Each pole of a motor run capacitor ends in this part, which must take a soldered wire towards the neighbour on either side and still offer free quick-connect blades to UL 310, 6.35 x 0.8 mm. It is welded to the flat end of a 3 mm steel rivet, level with the floor of a plastic cup; the cup's rim is 15.2 mm across inside and 1.5 mm high, and four posts on its floor, 1.2 mm high, leave a cross of two aisles 6.55 mm wide with a round space of 10.8 mm in the middle. Blades must stand 8 mm clear of the rim, carry 13.3 A, and bear 220 N along the rivet and 0.34 N·m of twist. We need 80,000 a year.

Two wires and free blades for plugs call for four blades, one on each side of a flat floor. The part is then a cross, stamped from one sheet of 0.8 mm DC01, folded up and tinned. The sheet's thickness is the blade's thickness, and steel welds readily to the steel rivet.

The blades stand 10.8 mm apart over their outer faces and 9.5 mm high, of which 8 mm is clear of the rim. They fit the aisles with 0.1 mm on each side, so a twist passes into the posts. The floor's corners are cut off to stay inside the round space.

Each blade has 5.1 mm² of section, or 2.6 A/mm² at full current. Its tip is chamfered by 1 mm at the corners and bevelled by 0.2 mm on the faces to guide the plug. A 1.7 mm hole, 4.5 mm from the tip, takes the plug's detent. Inside bends are 0.5 mm.

CAD program (build123d, mm):

```python
"""Terminal."""

from build123d import *

BLADE_W, BLADE_T, BLADE_BEND, BLADE_CHAMFER, BLADE_BEVEL, BLADE_HOLE, BLADE_HOLE_Z = 6.35, 0.8, 0.5, 1, 0.2, 1.7, 5
TERMINAL_W = 10.8
TERMINAL_H = 9.5


def bent_line(points, radius):
    with BuildLine() as line:
        FilletPolyline(*points, radius=radius)
    return line.wire()


def bent_strip(line, thickness, width, plane):
    """A strip whose middle follows the line."""
    with BuildPart() as strip:
        with BuildSketch(plane):
            trace(line, thickness)
        extrude(amount=width / 2, both=True)
    return strip.part


def terminal_line():
    x = (TERMINAL_W - BLADE_T) / 2
    return bent_line([(-x, TERMINAL_H), (-x, BLADE_T / 2), (x, BLADE_T / 2), (x, TERMINAL_H)], BLADE_BEND + BLADE_T / 2)


strip = bent_strip(terminal_line(), BLADE_T, BLADE_W, Plane.XZ)
floor = TERMINAL_W - 2 * (BLADE_T + BLADE_BEND)
with BuildPart() as terminal:
    add(strip)
    chamfer(terminal.edges().filter_by(Axis.X).group_by(Axis.Z)[-1], BLADE_CHAMFER)
    chamfer(terminal.edges().filter_by(Axis.Y).group_by(Axis.Z)[-1], BLADE_BEVEL)
    with Locations(Plane.YZ * Pos(0, BLADE_HOLE_Z)):
        Cylinder(BLADE_HOLE / 2, 2 * TERMINAL_W, mode=Mode.SUBTRACT)
    add(terminal.part, rotation=(0, 0, 90))
    with BuildSketch() as pad:
        Rectangle(floor, floor)
        chamfer(pad.vertices(), (floor - BLADE_W) / 2)
    extrude(amount=BLADE_T)

result = terminal.part
```
